- The straight middle of a robot's upper arm, between two cast ends.
- Datum: the lower casting's shoulder. The upper one faces it at 485 mm, on the same axis.
- Each casting has a spigot of 119.88 mm diameter, 36 mm long. Halfway along it are eight M6 threads, evenly spaced, and midway between two of them one hole for a 6 mm pin. The two pins are in line.
- The castings are 136 mm across at the joints. The tube and its fixings must not stand out beyond that.
- A bundle of wires about 8 mm thick runs inside, on bonded saddles.
- Load: bending up to 1,150 N·m, reversing. Every gram is lifted all day.
- The two ends must line up, because the joints' angles depend on it.
- 40 a year.

Bending in all directions and low weight call for a round tube. Stock 6061-T6 tube, 130 x 6 mm, stays inside the castings' 136 mm. Only its ends need work.

Drawn tube isn't round enough to locate a spigot. Both ends are faced and bored to 120 mm, 38 mm deep, which leaves 0.12 mm for adhesive. The castings' shoulders then meet the tube's faces before the spigots bottom.

The bore leaves a 5 mm wall. A sunk M6 head needs 3.7 mm of it and ends below the surface, so nothing catches a hose. Eight screws and one reamed pin hole at each end back up the bond, and the pins set the castings' angle to each other.

At the ring of screw holes 1,150 N·m gives about 25 MPa, and about three times that, 75 MPa, at the holes' edges. As the load reverses, that counts against the alloy's fatigue strength of about 95 MPa: it holds, but with no wall to spare there.

The model, in CadQuery:

```python
"""Arm tube. The origin lies on the arm's shoulder joint: the tube's axis is at y = 212, and its lower face, on the brief's datum, at z = 200."""

import cadquery as cq

TUBE_Y, TUBE_D, TUBE_WALL, TUBE_FROM, TUBE_TO, SPIGOT_L = 212, 130, 6, 200, 685, 36
TUBE_SEAT = 120                 # the bored ends of the upper arm's tube
SUNK_BY = 0.3                   # of a countersunk head below the face

SCREW_D = 6.6                   # M6 clearance
SCREW_CONE = round(2.24 * 6 + 2 * SUNK_BY, 2)   # a countersink's diameter
PIN_D = 6 - 0.02                # Reamed tight, for a dowel.
CHAMFER = 0.5

r, seat, deep = TUBE_D / 2, TUBE_SEAT / 2, SPIGOT_L + 2
hole_levels = (TUBE_FROM + SPIGOT_L / 2, TUBE_TO - SPIGOT_L / 2)

# the turned tube, with a chamfer at the mouth of each seat
tube = (
    cq.Workplane("YZ", origin=(0, TUBE_Y, 0))
    .polyline([
        (seat, TUBE_TO - CHAMFER),
        (seat + CHAMFER, TUBE_TO),
        (r, TUBE_TO),
        (r, TUBE_FROM),
        (seat + CHAMFER, TUBE_FROM),
        (seat, TUBE_FROM + CHAMFER),
        (seat, TUBE_FROM + deep),
        (r - TUBE_WALL, TUBE_FROM + deep),
        (r - TUBE_WALL, TUBE_TO - deep),
        (seat, TUBE_TO - deep),
    ])
    .close()
    .revolve(360, (0, 0, 0), (0, 1, 0))
)

# a countersunk screw hole along x, its mouth at the origin
screw_hole = (
    cq.Workplane("XY")
    .polyline([
        (0.2, 0),
        (0.2, SCREW_CONE / 2 + 0.2),
        ((SCREW_D - SCREW_CONE) / 2, SCREW_D / 2),
        (-TUBE_WALL, SCREW_D / 2),
        (-TUBE_WALL, 0),
    ])
    .close()
    .revolve(360, (0, 0, 0), (1, 0, 0))
    .val()
)

# eight screws round each spigot
for z in hole_levels:
    tube = tube.cut(
        cq.Workplane("XY", origin=(0, TUBE_Y, z))
        .polarArray(r, 22.5, 360, 8)
        .eachpoint(lambda loc: screw_hole.moved(loc), useLocalCoordinates=True)
    )

# one dowel pin in each spigot, on the +x side
pin_holes = (
    cq.Workplane("YZ", origin=(r - TUBE_WALL, TUBE_Y, 0))
    .pushPoints([(0, z) for z in hole_levels])
    .circle(PIN_D / 2)
    .extrude(TUBE_WALL + 1)
)

result = tube.cut(pin_holes)
```
